Part: the upright web between the two spar caps of a drone's wing panel. Datum is the root rib's outer face, y outboard; z counts from the inside of the lower skin.

The web runs from the root rib to the tip rib at y 1,417.6. Inner depth falls evenly from 52.9 to 35.0 mm. Caps 1.9 mm thick are bonded to both skins and to the web's edges.

Ten ribs cross it, at y 144.4, 216.8, 347.4 and 419.8 (2.28 mm thick), 543.6, 693.6, 843.6 and 1,268.6 (3 mm), 993.6 (6 mm) and 1,099.1 (4 mm). They come down from above, each with a slot that opens downward and reaches 66% of the depth there.

Out to y 425 a joiner sleeve shares the load. Beyond it the web alone carries about 300 N of shear, when the parachute opens. Foam must pass from one side to the other. We need 48 a year.

A web works in shear and has to locate ten ribs, so it is one laser-cut strip of 3 mm plywood. The slots set every rib's station, and no measuring is needed at assembly.

Its height tapers from 48.8 mm at the root to 30.9 mm at the tip, which leaves room for both caps and their glue. The slots open upward, because the ribs come from above. Each is 0.2 mm wider than its rib and stops at 66% of the depth, where the rib's own slot ends. More than half of the web's height therefore stays whole.

The weakest place under the full 300 N is the slot at y 543.6. There 28.2 mm of height is left: 300 / (28.2 × 3) = 3.5 MPa on average. Slots farther out leave less, down to 22.1 mm at y 1,268.6, but the shear falls towards the tip, as less wing lies outboard. Even the full 300 N there would give 300 / (22.1 × 3) = 4.5 MPa.

One 12 mm hole at y 483.6 lets the foam through. It lies between two ribs and leaves more wood than the slots on either side of it.

The part in CadQuery (millimetres):

```python
"""Spar web, drawn flat: x is the brief's y plus 106.4, and y is the brief's z plus 20."""

import cadquery as cq

BOND = 0.1
PLY_THIN, PLY, PLY_THICK = 3, 4, 6
ROOT_Y, TIP_Y = 100, 1530
FLOOR = 20  # inside of the flat lower skin
PANEL_GAP = 0.4
LAUNCH_Y, BOOM_Y = 287, 490
HARD_L = 70
RIB_T = 2.28
RIB_OFF = HARD_L / 2 + BOND + RIB_T / 2
RIB_Y = {"launch": LAUNCH_Y - RIB_OFF, "outer launch": LAUNCH_Y + RIB_OFF, "boom": BOOM_Y - RIB_OFF, "outer boom": BOOM_Y + RIB_OFF, "mid": 800, "aileron": 1100}
FORMER_Y = (650, 950, 1375)  # light ribs that keep the skins from buckling
WEB_HOLE = (590, 42)
POUR_D = 12
SPAR_ROOT = 53
SPAR_TIP = 34.9
CAP_T = 1.9
SPAR_FROM, SPAR_TO, SPAR_LAP = ROOT_Y + PANEL_GAP + PLY_THICK, TIP_Y - PLY_THICK, 35
AILERON_FROM = 1104
AILERON_LINK = 118
SERVO_ARM = 14.5


def spar_depth(y):
    return SPAR_ROOT + (SPAR_TIP - SPAR_ROOT) * (y - ROOT_Y) / (TIP_Y - ROOT_Y)


SERVO_RIB_Y = AILERON_FROM + AILERON_LINK - SERVO_ARM - PLY / 2
RIB_PLACES = list(zip([*RIB_Y.values(), SERVO_RIB_Y, *FORMER_Y], [*[RIB_T] * 4, PLY_THIN, PLY_THICK, PLY, *[PLY_THIN] * 3]))  # station and thickness


def make_spar_web():
    foot = FLOOR + CAP_T + 2 * BOND
    top = lambda y: FLOOR + spar_depth(y) - CAP_T - BOND
    web = (
        cq.Workplane("XY")
        .polyline([(SPAR_FROM, foot), (SPAR_TO, foot), (SPAR_TO, top(SPAR_TO)), (SPAR_FROM, top(SPAR_FROM))])
        .close()
        .moveTo(*WEB_HOLE)
        .circle(POUR_D / 2)
        .extrude(PLY_THIN / 2, both=True)
    )
    for y, width in RIB_PLACES:
        slot = (
            cq.Workplane("XY")
            .center(y, FLOOR + SPAR_LAP * spar_depth(y) / SPAR_ROOT + 20 - BOND)
            .rect(width + 2 * BOND, 40)
            .extrude(PLY_THIN, both=True)
        )
        web = web.cut(slot)
    return web


result = make_spar_web()
```
